- Joins two drives of a robot's wrist at a right angle. 80 a year, one per arm.
- Datum: the first drive's output face and axis.
- That output has a 6 mm spigot, 2 high, and four M4 threads and two 3 mm dowels on an 18 mm circle. The dowels stand 4 mm proud, in line with the second drive's axis.
- The second drive's axis is 48 mm beyond the datum. Its mounting face is 30 mm to the side, its body behind that face: 70 mm across, pilot 44, four M4 threads on a 57 mm circle. The next link turns 6 mm over the face.
- The first drive's front, 6 mm behind the datum, has a 44 mm pilot, 4.5 high, and carries two M4 cap heads on a 57 mm circle, 45 degrees either side of the direction opposite the mounting face. The joint must stop on them, past ±110 degrees.
- Loads: 36 N·m peak about either axis; 11 N·m bending from hand and payload.

Two flat faces at a right angle, both with close seats, make this an angle milled from a block. I choose 7075, since the room over the second drive allows only a thin plate: 5 mm, which leaves 1 mm under the turning link.

The flange on the first output is 36 mm wide and also 5 thick. The ring plate rises from it at the same width and opens to a 70 mm disc round the 44 mm pilot. Countersunk screws keep both faces flush.

The stop is a 5 mm dowel pressed into the flange 25.5 mm from the first axis, where it meets the cap heads. At 36 N·m it takes 1.5 kN.

Its hole makes the flange's weakest section, 31 × 5 mm. The 11 N·m of bending gives 85 MPa there, and the second drive's 36 N·m twists it with about 155 MPa of shear. The ring plate's foot twists under the first drive: 36 N·m on 36 × 5 mm is about 130 MPa of shear, which 7075 bears.

The inner corner between flange and ring plate has a radius of 1.5 mm, since in a sharp one these loads, which reverse as the wrist works, can start a crack. The radius clears the second drive's body by 6.5 mm and the stop dowel by 0.5 mm, so it can't be much larger.

The part in CadQuery (millimetres):

```python
"""Wrist bracket."""

import math
import cadquery as cq


class Module:
    """One size of joint module. Its mounting face is z = 0, the output points to +z and the bus socket to +x."""

    def __init__(self, od, length, plate, pilot, spigot, dowels, mount, output):
        self.od = od
        self.length = length  # mounting face to rear face
        self.plate = plate  # thickness of the ring plate that it is screwed to
        self.pilot = pilot
        self.spigot = spigot  # on the output flange, centres the next link
        self.dowels = dowels  # through planet carrier, flange and link: diameter, length, circle, count
        self.mount = mount  # screw patterns: thread, length, circle, count
        self.output = output

    @property
    def height(self):
        """Of the output face over the mounting face."""
        return self.plate + RUNNING_GAP


SMALL = Module(od=70, length=52, plate=5, pilot=44, spigot=6, dowels=(3, 20, 18, 2), mount=(4, 12, 57, 4), output=(4, 20, 18, 4))
RUNNING_GAP = 1  # between a ring plate and the link that turns over it
STOP_DOWEL = (5, 12)
CHAMFER = 0.4
DOWEL_SLIP, DOWEL_PRESS = 0.03, 0.02  # reamed over and under a ground dowel
CLEARANCE = {2: 2.4, 2.5: 2.9, 3: 3.4, 4: 4.5, 5: 5.5, 6: 6.6, 8: 9, 10: 11}
SUNK_HEAD = 2.24  # ISO 10642 head, in thread diameters
ROOT_R = 1.5  # in the inner corner between flange and ring plate; ends 0.5 short of the stop dowel
ELBOW_DROP = 62
FOREARM, WRIST_FACE, WRIST_WIDTH, WRIST_T = 168, 30, 36, 5
FOREARM_END = ELBOW_DROP + SMALL.length + SMALL.height
UNDERSIDE = cq.Plane((0, 0, 0), (1, 0, 0), (0, 0, -1))


def polar(radius, degrees):
    return radius * math.cos(math.radians(degrees)), radius * math.sin(math.radians(degrees))


def circle_of(pattern, start=None):
    """The points of a screw pattern; +x lies midway between two of them."""
    _, _, circle, count = pattern
    return [polar(circle / 2, (180 / count if start is None else start) + k * 360 / count) for k in range(count)]


def paddle(plane, radius, length, half):
    """A circle round the origin whose tangents run to a square end at x = length."""
    touch = polar(radius, math.degrees(math.atan2(half, length) + math.acos(radius / math.hypot(length, half))))
    return (
        cq.Workplane(plane)
        .moveTo(touch[0], -touch[1])
        .lineTo(length, -half)
        .lineTo(length, half)
        .lineTo(*touch)
        .threePointArc((-radius, 0), (touch[0], -touch[1]))
        .close()
    )


def reamed(part, plane, points, d):
    """A hole with a lead-in."""
    return part.copyWorkplane(cq.Workplane(plane)).pushPoints(points).cskHole(d, d + 2 * CHAMFER, 90)


def countersunk(part, plane, points, thread):
    return part.copyWorkplane(cq.Workplane(plane)).pushPoints(points).cskHole(CLEARANCE[thread], SUNK_HEAD * thread, 90)


def output_holes(part, m, thick):
    """What a link needs to sit on a module's output flange."""
    top = cq.Plane((0, 0, thick), (1, 0, 0), (0, 0, 1))
    part = countersunk(part, top, circle_of(m.output), m.output[0])
    part = reamed(part, UNDERSIDE, [(0, 0)], m.spigot)
    return reamed(part, UNDERSIDE, circle_of(m.dowels, 0), m.dowels[0] + DOWEL_SLIP)


def mount_holes(part, m, reach, face):
    """What a ring plate needs to take a module's mounting face."""
    inside = cq.Plane((face, 0, reach), (0, 0, -1), (-1, 0, 0))
    outside = cq.Plane((face + m.plate, 0, reach), (0, 0, -1), (1, 0, 0))
    part = reamed(part, inside, [(0, 0)], m.pilot)
    return countersunk(part, outside, circle_of(m.mount), m.mount[0])


def stop_points(m, *angles, dowel=STOP_DOWEL):
    """Where a link carries the dowels of an end stop, just outside the module's pilot."""
    return [polar((m.pilot + dowel[0]) / 2 + 1, angle) for angle in angles]


def corner_bracket(before, after, reach, face, width, thick):
    """A flange on one module's output, and at a right angle to it the ring plate of the next."""
    seat = cq.Plane((face, 0, reach), (0, 0, -1), (1, 0, 0))
    part = (
        paddle(cq.Plane.XY(), width / 2, face + after.plate, width / 2)
        .extrude(thick)
        # the ring plate's middle, as wide as the flange, so that the root radius ends square
        .union(cq.Workplane("XY").box(after.plate, width, reach).translate((face + after.plate / 2, 0, reach / 2)))
        .edges(cq.selectors.NearestToPointSelector((face, 0, thick)))
        .fillet(ROOT_R)
        .union(paddle(seat, after.od / 2, reach, width / 2).extrude(after.plate))
    )
    part = output_holes(part, before, thick)
    return mount_holes(part, after, reach, face)


part = corner_bracket(SMALL, SMALL, FOREARM - FOREARM_END, WRIST_FACE, WRIST_WIDTH, WRIST_T)
result = reamed(part, UNDERSIDE, stop_points(SMALL, 0), STOP_DOWEL[0] - DOWEL_PRESS)
```
